One piece must turn a servo's horn and carry its last gear wheel. Datum: its axis and the lower end of the driving pinion's teeth, z up.

- Pinion: 16 teeth, module 0.4, 20°, shift +0.3, at 11.4 mm; teeth z 0 to 4.7; ratio 2.56.
- Stall torque 0.88 N m; 44 N sideways on the horn at z 15.25.
- Lower bearing: outside 9 mm, z -1.4 to 1.6, on a fixed boss. Upper bearing: bore 6 mm, z 7.3 to 10.3. An O-ring rubs on the shaft above it.
- Horn: 25 teeth, 5.9 mm across, top at z 17.2, M3 x 6 screw.
- An oval coupler, 5.28 x 4.28 mm, is pressed in from below, up to z 6.6.
- A 2 x 5 mm stop pin at radius 6, opposite the pinion, ends at z 6.4.
- Room: nothing below z -1.8; above z 4.7 stay within radius 4.1.
- The horn end is exposed to muddy water. 50,000 a year.

The exposed spline rules out bare steel, so the gear is brass C360, turned in two chuckings. The wheel is hobbed and the spline broached from outside.

The ratio asks for 41 teeth. On a 4.4 mm face, the stall force of 0.88 / 0.0082 = 107 N gives about 107 / (4.4 x 0.4 x 0.3) = 203 MPa at the roots. The flanks will wear under repeated hard stalls.

A 10.6 mm hub holds the lower bearing partly below the wheel, with 0.8 mm of wall and a seat 0.01 mm under size. A 7 mm collar stops the upper bearing and stays inside the 4.1 mm radius.

Below the spline, the 5.2 mm neck round the M3 thread is the shaft's weakest section in torsion. It sees 880 / 24.5 = 36 MPa in shear. The thread is 6.5 mm deep, and solid metal remains between its drilled hole and the coupler's oval pocket, so water cannot pass through the shaft.

The part in CadQuery (millimetres):

```python
"""Output gear. Origin under the wheel; at neutral +x points to the driving pinion."""

import math
import cadquery as cq

DECK_Z = 25
LEAD_IN = 0.3
STAGES = [(0.3, 9, 51, 0.3), (0.3, 10, 50, 0.35), (0.4, 10, 35, 0.35), (0.4, 16, 41, 0.3)]
PRESSURE_ANGLE, BACKLASH = 20, 0.02  # each gear's teeth are this much thin, 0.45 degrees in all at the output, 0.85 with the gears' play on their pins; greased
WHEEL_FACE = [1, 1.4, 2.2, 4.4]
END_FLOAT, OUTPUT_FLOAT, RUN_GAP = 0.2, 0.1, 0.2
EDGE = 0.1
FIRST_Z = DECK_Z + RUN_GAP
SECOND_Z = FIRST_Z + WHEEL_FACE[0] + END_FLOAT + RUN_GAP
OUTPUT_Z = SECOND_Z + WHEEL_FACE[1] + END_FLOAT + RUN_GAP
THIRD_Z = OUTPUT_Z + WHEEL_FACE[3] + OUTPUT_FLOAT + RUN_GAP
WHEEL_Z = [FIRST_Z, SECOND_Z, THIRD_Z, OUTPUT_Z]  # underside of the wheel of each stage
WHEEL_TOP = [z + face for z, face in zip(WHEEL_Z, WHEEL_FACE)]
SPLINE_D, SPLINE_ROOT, SPLINE_TEETH, SPLINE_LAND = 5.9, 5.3, 25, 0.12
SPLINE_L, SPLINE_TOP, SPLINE_CHAMFER = 3.9, 45.6, 0.4
NECK_D, NECK_L, SHAFT_D = 5.2, 1, 5.99  # the shaft is a sliding fit in the upper bearing
HORN_THREAD, HORN_DRILL, HORN_THREAD_L, HORN_DRILL_L, HORN_SINK = 3, 2.5, 6.5, 8, 3.6
COLLAR_D, HUB_D, HUB_L, RELIEF_D, RELIEF_DEEP = 7, 10.6, 1.4, 7.5, 0.3  # the hub holds the lower bearing partly below the mesh
LOWER_BEARING = (5, 9, 3)
LOWER_PRESS = 0.01
POCKET_L, POCKET_W, POCKET_DEEP = 5.2, 4.2, 4.7  # keys the coupler
STOP_D = 2
STOP_L = 5
STOP_R = 6
STOP_PROUD = 2
LOWER_BEARING_Z, UPPER_BEARING_Z = OUTPUT_Z - HUB_L, WHEEL_TOP[2] + END_FLOAT + RUN_GAP
LOWER_BEARING_TOP = LOWER_BEARING_Z + LOWER_BEARING[2]
POCKET_Z = LOWER_BEARING_TOP + RELIEF_DEEP


def polar(r, angle):
    return r * math.cos(angle), r * math.sin(angle)


def tip_d(module, teeth, shift):
    return module * (teeth + 2 + 2 * shift)


def wheel_of(stage):
    module, _, teeth, shift = STAGES[stage]
    return module, teeth, -shift


def gear_outline(module, teeth, shift):
    """Involute teeth, the first on +x."""
    alpha = math.radians(PRESSURE_ANGLE)
    pitch, tip = module * teeth / 2, tip_d(module, teeth, shift) / 2
    base, root = pitch * math.cos(alpha), tip - 2.25 * module
    involute = lambda a: math.tan(a) - a
    at_pitch = (module * (math.pi / 2 + 2 * shift * math.tan(alpha)) - BACKLASH) / (2 * pitch)
    half = lambda r: at_pitch + involute(alpha) - involute(math.acos(min(base / r, 1)))
    foot = root if base < root + 0.1 * module else base
    middle = (foot + tip) / 2
    step = 2 * math.pi / teeth
    outline = cq.Workplane("XY").moveTo(*polar(root, -half(foot)))
    for k in range(teeth):
        a = k * step
        if foot > root:
            outline = outline.lineTo(*polar(foot, a - half(foot)))
        outline = (
            outline.threePointArc(polar(middle, a - half(middle)), polar(tip, a - half(tip)))
            .threePointArc(polar(tip, a), polar(tip, a + half(tip)))
            .threePointArc(polar(middle, a + half(middle)), polar(foot, a + half(foot)))
        )
        if foot > root:
            outline = outline.lineTo(*polar(root, a + half(foot)))
        outline = outline.threePointArc(polar(root, a + step / 2), polar(root, a + step - half(foot)))
    return outline.close()


def output_profile():
    """The turned outside of the output gear as (radius, z), from the wheel's underside to the tip."""
    wheel, top = tip_d(*wheel_of(3)) / 2, SPLINE_TOP - WHEEL_Z[3]
    collar, spline = UPPER_BEARING_Z - WHEEL_Z[3], top - SPLINE_L
    return [
        (wheel, 0), (wheel, WHEEL_FACE[3]), (COLLAR_D / 2, WHEEL_FACE[3]), (COLLAR_D / 2, collar), (SHAFT_D / 2, collar),
        (SHAFT_D / 2, spline - NECK_L - 2 * EDGE), (SHAFT_D / 2 - 2 * EDGE, spline - NECK_L), (NECK_D / 2, spline - NECK_L), (NECK_D / 2, spline),
        (SPLINE_D / 2, spline), (SPLINE_D / 2, top - SPLINE_CHAMFER), (SPLINE_D / 2 - SPLINE_CHAMFER, top),
    ]


def spline_corners():
    """Straight-flanked serration, with a land on each tip and in each root."""
    step, tip, root = 2 * math.pi / SPLINE_TEETH, SPLINE_LAND / SPLINE_D, SPLINE_LAND / SPLINE_ROOT
    tooth = (SPLINE_D, -tip), (SPLINE_D, tip), (SPLINE_ROOT, step / 2 - root), (SPLINE_ROOT, step / 2 + root)
    return [polar(across / 2, k * step + angle) for k in range(SPLINE_TEETH) for across, angle in tooth]


def turned(points):
    """A solid of revolution about z from its (radius, z) corners."""
    return cq.Workplane("XZ").polyline(points).close().revolve(360, (0, 0, 0), (0, 1, 0))


top, seat = SPLINE_TOP - WHEEL_Z[3], LOWER_BEARING[1] - LOWER_PRESS
shaft = turned([(0, WHEEL_FACE[3]), *output_profile()[2:9], (0, top - SPLINE_L)])
wheel = gear_outline(*wheel_of(3)).extrude(WHEEL_FACE[3])
r = SPLINE_D / 2 - SPLINE_CHAMFER
spline = (
    cq.Workplane("XY", origin=(0, 0, top))
    .polyline(spline_corners()).close()
    .extrude(-SPLINE_L)
    .cut(turned([(r, top), (r + 1, top - 1), (r + 1, top)]))
)
gear = shaft.union(wheel).union(spline)

# tapped bore for the horn screw
sink, drill = (HORN_SINK - HORN_THREAD) / 2, top - HORN_DRILL_L
gear = gear.cut(turned([
    (0, top), (0, drill - HORN_DRILL / 2 / math.tan(math.radians(59))), (HORN_DRILL / 2, drill), (HORN_DRILL / 2, top - HORN_THREAD_L),
    (HORN_THREAD / 2, top - HORN_THREAD_L), (HORN_THREAD / 2, top - sink), (HORN_SINK / 2, top),
]))

# hub with the bearing's recess, the coupler's pocket and the stop pin's hole
seat_z, pocket_z = LOWER_BEARING_TOP - OUTPUT_Z, POCKET_Z - OUTPUT_Z
gear = gear.union(cq.Workplane("XY").circle(HUB_D / 2).extrude(-HUB_L))
gear = gear.cut(turned([
    (0, -HUB_L), (seat / 2 + LEAD_IN, -HUB_L), (seat / 2, LEAD_IN - HUB_L), (seat / 2, seat_z),
    (RELIEF_D / 2, seat_z), (RELIEF_D / 2, pocket_z), (0, pocket_z),
]))
gear = gear.cut(cq.Workplane("XY", origin=(0, 0, pocket_z)).slot2D(POCKET_L, POCKET_W).extrude(POCKET_DEEP))
gear = gear.edges(
    cq.selectors.BoxSelector((-3, -3, pocket_z - 0.1), (3, 3, pocket_z + 0.1), boundingbox=True)
).chamfer(LEAD_IN)
gear = gear.cut(
    cq.Workplane("XY", origin=(-STOP_R, 0, WHEEL_FACE[3])).circle(STOP_D / 2).extrude(STOP_PROUD - STOP_L)
)

result = gear
```
